- Six posts hold a quadcopter's top plate above its deck; 6,000 are needed a year.
- The facing surfaces of the two plates are 28 mm apart.
- An M3 screw enters from each end through a 3.2 mm hole. The longest reaches 6.9 mm into the post from below; the upper ones reach 5.5 mm.
- The top plate's edge is 3.5 mm from the post's axis.
- The tail holder's sleeves, 5.3 mm in bore, slip over two of the posts; the battery leads are tied against a third.
- Load: the strapped battery presses with 38 N on all six together in a full-thrust climb, besides the pull of the screws.
- Motor leads pass close by, so edges mustn't cut them.
- Every gram counts.

A flight load of some 6 N per post is nothing for any metal, so the threads decide the section. A 5 mm round leaves 1 mm of wall outside an M3 thread and stays inside the top plate's edge. Aluminium 6061-T6 keeps it light and is turned straight from bar of that diameter.

Each end has 9 mm of thread in an 11 mm hole. The longest screw reaches 6.9 mm, so it pulls the plate tight before it runs out of thread. The two holes don't meet: about 4.5 mm of solid metal stays between their points.

The outer edges are broken by only 0.1 mm. That takes off the burr which could cut a lead, yet leaves nearly the whole end face to bear on the laminate round its clearance hole. Both ends are alike, so a post can't be fitted upside down.

Pliers couldn't keep a smooth post from turning with its screws, so a straight knurl 8 mm long runs round it at mid-height: 20 grooves, 0.2 mm deep. The knurl is rolled, and the crests that it raises are turned back to 5 mm. That leaves blunt lands 0.4 mm wide, which spare the battery leads and let the tail holder slip over.

The tail holder's sleeves hide the knurl on two posts, so pliers hold these while their lower screws are tightened, before the holder goes on. Tightening the upper screws then turns the posts tighter onto the lower ones. Undoing an upper screw can loosen the lower one instead, which must then be tightened afresh with the holder off.

On a third post the battery leads and their tie lie across the knurl. Before its upper screw is undone, the tie is cut and the leads are moved aside, so that pliers hold the post and don't pinch them; a new tie goes on afterwards.

The model, in FreeCAD:

```python
"""Standoff."""

from math import radians, tan

import FreeCAD as App
import Part
from FreeCAD import Vector

POST_D, POST_H, POST_THREAD, POST_DRILL = 5, 28, 9, 11  # deck gap
POST_BREAK, POST_KNURL = 0.1, 8  # pliers hold the knurled band
KNURL_GROOVES, KNURL_DEPTH = 20, 0.2  # blunt crests stay between them, no wider across than the post
M3 = 3
M3_CORE = 2.5


def drill_point(diameter):
    return diameter / 2 / tan(radians(59))


def blind_m3(thread, drill):
    """Blind M3 hole that runs down from z = 0."""
    down = Vector(0, 0, -1)
    hole = Part.makeCylinder(M3 / 2, thread, Vector(0, 0, 0), down)
    core = Part.makeCylinder(M3_CORE / 2, drill, Vector(0, 0, 0), down)
    point = Part.makeCone(M3_CORE / 2, 0, drill_point(M3_CORE), Vector(0, 0, -drill), down)
    return hole.multiFuse([core, point]).removeSplitter()


post = Part.makeCylinder(POST_D / 2, POST_H)
post = post.makeChamfer(POST_BREAK, [e for e in post.Edges if isinstance(e.Curve, Part.Circle)])

r, z = POST_D / 2, (POST_H - POST_KNURL) / 2
diamond = Part.makePolygon([
    Vector(r + KNURL_DEPTH, 0, z),
    Vector(r, KNURL_DEPTH, z),
    Vector(r - KNURL_DEPTH, 0, z),
    Vector(r, -KNURL_DEPTH, z),
    Vector(r + KNURL_DEPTH, 0, z),
])
groove = Part.Face(diamond).extrude(Vector(0, 0, POST_KNURL))
grooves = [groove.rotated(Vector(0, 0, 0), Vector(0, 0, 1), i * 360 / KNURL_GROOVES) for i in range(KNURL_GROOVES)]
post = post.cut(grooves)

hole = blind_m3(POST_THREAD, POST_DRILL)
post = post.cut([
    hole.translated(Vector(0, 0, POST_H)),
    hole.rotated(Vector(0, 0, 0), Vector(1, 0, 0), 180),
])

result = post.removeSplitter()
Part.show(result)
```
